This cover closes the dry chassis of a 9 kg garden robot and carries its sprung outer shell.

- Datum: sealing plane z 0; x across, y rearward from the wheel axle; mm.
- Tub rim: corners ±120/100, ±120/−250, ±85/−282, ±85/−345, radius 22; flange 8.5 wide outside, with foam cord.
- 3.9 screws: ±60/111.5, ±131.5/55, /−55, /−148, /−215, ±96.5/−296, ±42/−356.5. Pins 4: ±131.5/−102.
- Shell posts, 23 mm boots, 2.9 screws: ±138/−180 at z 3; ±103/25 at z 27. Together 25 N sideways.
- Console gasket at z 62; 2.9 screws ±26/−127, ±76/−108, /−35, /42, ±26/62; loom 16/−30.
- Inside: 8 mm rods ±64/−190 up to z 59, their carrier up to z 50; sensor board at z 17, screws ±60/−321, /−295.
- Knob shaft 14 at 0/−232 with 2 mm O-ring, on a 17 mm shoulder at z 51.7; knob base z 76.3, stopped at ±150° by its rib, 78.7 up; plunger 6 × 7 at 0/−251.5.
- Vent 10 at −102/−80. IP45. 30,000 a year.

Glass-filled PP, injection moulded with 3 mm walls, gives a stiff lid that rain does not swell. It rises in steps, each only as high as what lies under or on it: a roof at 27, a hump at 62 for carrier and console, and a turret at 76 for the knob.

Water decides the fastenings. Every screw and rod inside the seal ends in a blind boss, so none opens a path inward; the rim screws stand outside the cord.

Position is set once. One pin has a round hole and the other a slot with 0.7 mm play each way, and the two rods are held the same way, so scatter in their pitch does no harm.

The knob shaft turns in a 24 mm long boss. Its O-ring sits in a 17.2 mm counterbore, which leaves 1.6 mm for a 2 mm cord, a 20 % squeeze. Two joined pegs, 6 mm high, stop the knob's rib. Collars 1 mm high round the console screws set the gasket's squeeze.

The part in CadQuery (millimetres):

```python
"""Chassis cover. Here z counts from the ground: the brief's sealing plane, z 0, lies at z 138 (RIM)."""

import math
import cadquery as cq

WALL = 3
DRAFT = 1.5
RIB, RIB_DRAFT = 1.6, 0.6
SIDES = (-1, 1)
SMALL = (2.9, 2.3, 3.4, 6.5)
LARGE = (3.9, 3.2, 4.5, 8.5)
ROOT_BLEND = 1.5  # where a wall meets a floor or a flange
TUB, TUB_CORNER, CHASSIS_BLEND = [(120, 100), (120, -250), (85, -282), (85, -345)], 22, 4  # half of the wall's outline at the rim
RIM = 138
FLOOR = 95
FLANGE = 8.5
RIM_SCREWS = [(60, 111.5), (131.5, 55), (131.5, -55), (131.5, -148), (131.5, -215), (96.5, -296), (42, -356.5)]
RIM_PINS = [(131.5, -102)]
RIM_PIN_HOLE = 4.5
ROOF, HUMP_TOP = 165, 200
HUMP = (86, -268, 73)  # half width, front, rear
GASKET = 1
SMALL_STOP = 6
VENT_AT = (-102, -80)
VENT = 10
SENSOR_BOARD_AT = (0, -308, ROOF - 10)
SENSOR_BOARD_SCREWS = [(60, -13), (60, 13)]
POSTS = [(-138, -180, RIM + WALL), (138, -180, RIM + WALL), (-103, 25, ROOF), (103, 25, ROOF)]  # x, y, height of the seat
ROOF_GATE = 153.4  # a flat on the left post's lug takes the cover's gate
BOOT, BOOT_BOSS = (23, 13, 3), 7.5  # diameter, height, floor; height of the boss that it is screwed down on
CONSOLE_SCREWS = [(26, -127), (76, -108), (76, -35), (76, 42), (26, 62)]  # on all four sides, so that the gasket is squeezed all round
LOOM_HOLE = (16, -30, 26)
LIFT = 20
CARRIER_TOP = 168
GUIDES = [(-64, -190), (64, -190)]
GUIDE = (8, 100)
GUIDE_Z, GUIDE_FLOAT = FLOOR + 2, 0.7  # the second rod stands in slots, and finds the carrier's pitch by so much each way
KNOB_Y = -232
KNOB_TURN = 150
KNOB_STEPS = 9
TURRET = 60
TURRET_TOP = 214
CAM_SHAFT = [(17, 189.7), (14, 215.2), (10, 226)]  # diameter and top of each step
DETENT_R, PLUNGER, PEG = 19.5, (6, 7, 5, 1.5), (13, 5)  # diameter, length, ball, stroke; the stop's radius and width


def both(places):
    """Each place on the right and on the left."""
    return [(side * p[0], *p[1:]) for p in places for side in SIDES]


def mirrored(half):
    """A closed outline from its half at x >= 0."""
    return [*half, *[(-x, *rest) for x, *rest in half[::-1] if x]]


def lean(height, angle=DRAFT):
    return abs(height) * math.tan(math.radians(angle))


def polar(r, angle):
    return r * math.cos(math.radians(angle)), r * math.sin(math.radians(angle))


def studs(places, root, tip, d, angle=RIB_DRAFT):
    """Round bosses or core pins from height root to height tip, d across at the tip."""
    return cq.Workplane("XY").newObject([
        cq.Solid.makeCone(
            d / 2 + lean(tip - root, angle), d / 2, abs(tip - root),
            cq.Vector(p[0], p[1], root), cq.Vector(0, 0, 1 if tip > root else -1),
        )
        for p in places
    ])


def holes(places, mouth, floor, d):
    return cq.Workplane("XY", origin=(0, 0, mouth)).pushPoints(places).circle(d / 2).extrude(floor - mouth)


def slot(at, mouth, floor, d, play):
    """A hole that is longer along x, by play each way."""
    return cq.Workplane("XY", origin=(at[0], at[1], mouth)).slot2D(2 * play + d, d).extrude(floor - mouth)


def rib(half_length, y, root, tip, width=RIB):
    """A rib along x, width thick at the tip."""
    plane = cq.Plane(origin=(0, y, root), xDir=(1, 0, 0), normal=(0, 0, 1 if tip > root else -1))
    return (
        cq.Workplane(plane)
        .rect(2 * half_length, width + 2 * lean(tip - root, RIB_DRAFT))
        .extrude(abs(tip - root), taper=RIB_DRAFT)
    )


def tub(root, tip, grow=0, angle=DRAFT):
    """The tub's outline, drawn up from height root to height tip; it narrows on the way."""
    wire = cq.Wire.makePolygon([cq.Vector(x, y, root) for x, y in mirrored(TUB)], close=True)
    wire = wire.fillet2D(TUB_CORNER, wire.Vertices())
    outline = cq.Workplane("XY", origin=(0, 0, root)).add(wire).toPending()
    if grow:
        outline = outline.offset2D(grow)
    return outline.extrude(tip - root, taper=angle)


def board_screws(at, screws):
    return [(at[0] + x, at[1] + y) for x, y in both(screws)]


def roof_body(inset=0):
    half, front, rear = HUMP
    panel = cq.Sketch().rect(2 * (half - inset), rear - front - 2 * inset).vertices().fillet(20 - inset)
    hump = (
        cq.Workplane("XY", origin=(0, (front + rear) / 2, ROOF - inset - 1))
        .placeSketch(panel)
        .extrude(HUMP_TOP - ROOF + 1, taper=DRAFT)
    )
    body = tub(RIM - inset, ROOF - inset, lean(inset, 3) - inset, 3).union(hump)
    rims = [e for face in body.faces("|Z").faces("not <Z").vals() for e in face.outerWire().Edges()]
    body = body.newObject(rims).fillet(CHASSIS_BLEND - inset)
    body = body.union(studs([(0, KNOB_Y)], HUMP_TOP - inset - 1, TURRET_TOP - inset, TURRET - 2 * inset, DRAFT))
    if not inset:
        roots = [e for face in body.faces("|Z").vals() for wire in face.innerWires() for e in wire.Edges()]
        body = body.newObject(roots).fillet(ROOT_BLEND)
    return body


def detent_at():
    return 0, KNOB_Y - DETENT_R


def peg_ends():
    """The knob's rib meets one of them at each end of its turn."""
    x, y = polar(PEG[0], KNOB_TURN - 90 + math.degrees(math.asin((PEG[1] / 2 + WALL / 2 + 0.08) / PEG[0])))
    return both([(x, KNOB_Y + y)])


def knob_angles():
    return [KNOB_TURN * (2 * k / (KNOB_STEPS - 1) - 1) for k in range(KNOB_STEPS)]


under, guide_top, guide_end = HUMP_TOP - WALL, CARRIER_TOP + LIFT + 0.2, GUIDE_Z + GUIDE[1] + 0.4
sensor_screws = board_screws(SENSOR_BOARD_AT, SENSOR_BOARD_SCREWS)

cover = (
    roof_body()
    .union(tub(RIM, RIM + WALL, FLANGE))
    .union(studs(both(RIM_SCREWS + RIM_PINS), RIM, RIM + WALL, 11, DRAFT))
    .union(studs(POSTS[:2], RIM, RIM + WALL, BOOT[0] + 9, DRAFT))
)
for x, y, z in POSTS:
    cover = cover.union(studs([(x, y)], z - 1, z + BOOT_BOSS, SMALL[3]))
    cover = cover.cut(holes([(x, y)], z + BOOT_BOSS, z + 0.5, SMALL[1]))
cover = cover.cut(roof_body(WALL))

peg_x, peg_y = peg_ends()[1]
cover = (
    cover
    .union(studs([(0, KNOB_Y)], TURRET_TOP - 1, CAM_SHAFT[0][1] + 0.3, CAM_SHAFT[1][0] + 6))
    .union(studs([detent_at()], TURRET_TOP - 1, TURRET_TOP - PLUNGER[1] - 2, PLUNGER[0] + 4.5))
    .union(studs(peg_ends(), TURRET_TOP - 1, TURRET_TOP + 6, PEG[1]))
    .union(rib(peg_x, peg_y, TURRET_TOP - 1, TURRET_TOP + 6, PEG[1] - 1.5))
    .union(studs(GUIDES, under + 1, guide_top, GUIDE[0] + 6))
    .union(studs(both(CONSOLE_SCREWS), under + 1, HUMP_TOP - 12, SMALL[3]))
    .union(studs(sensor_screws, ROOF - 1, SENSOR_BOARD_AT[2], SMALL[3]))
    .union(studs(both(CONSOLE_SCREWS), HUMP_TOP, HUMP_TOP + GASKET, SMALL_STOP))
)
for y in (CONSOLE_SCREWS[0][1], -72, 12):
    cover = cover.union(rib(83.5, y, under + 1, under - 9))

hole, oblong = both(RIM_PINS)
cover = (
    cover
    .cut(studs([(0, KNOB_Y)], CAM_SHAFT[0][1], TURRET_TOP, CAM_SHAFT[1][0] + 0.3))
    .cut(holes([(0, KNOB_Y)], TURRET_TOP, TURRET_TOP - 2.5, CAM_SHAFT[1][0] + 3.2))
    .cut(holes([detent_at()], TURRET_TOP, TURRET_TOP - PLUNGER[1], PLUNGER[0] - 0.05))
    .cut(holes(GUIDES[:1], guide_top, guide_end, GUIDE[0] + 0.1))
    .cut(slot(GUIDES[1], guide_top, guide_end, GUIDE[0] + 0.1, GUIDE_FLOAT))
    .cut(holes([hole], RIM, RIM + WALL, RIM_PIN_HOLE))
    .cut(slot(oblong, RIM, RIM + WALL, RIM_PIN_HOLE, GUIDE_FLOAT))
    .cut(holes(both(RIM_SCREWS), RIM, RIM + WALL, LARGE[2]))
    .cut(holes(both(CONSOLE_SCREWS), HUMP_TOP + GASKET, HUMP_TOP - 10, SMALL[1]))
    .cut(holes(sensor_screws, SENSOR_BOARD_AT[2], ROOF - 1.4, SMALL[1]))
    .cut(holes([LOOM_HOLE[:2]], under, HUMP_TOP, LOOM_HOLE[2]))
    .cut(holes([VENT_AT], ROOF - WALL, ROOF, VENT))
)

# a tick for each 5 mm of cutting height
for k, a in enumerate(knob_angles()):
    length = 4 + 1.5 * (k % 2 == 0)
    tick = (
        cq.Workplane("XY", origin=(-0.6, -28.5, TURRET_TOP - 0.5))
        .box(1.2, length, 0.5, centered=False)
        .rotate((0, 0, 0), (0, 0, 1), a)
        .translate((0, KNOB_Y, 0))
    )
    cover = cover.cut(tick)

cover = cover.cut(cq.Workplane("YZ", origin=(ROOF_GATE, POSTS[1][1], RIM)).rect(60, 20).extrude(5))

result = cover
```
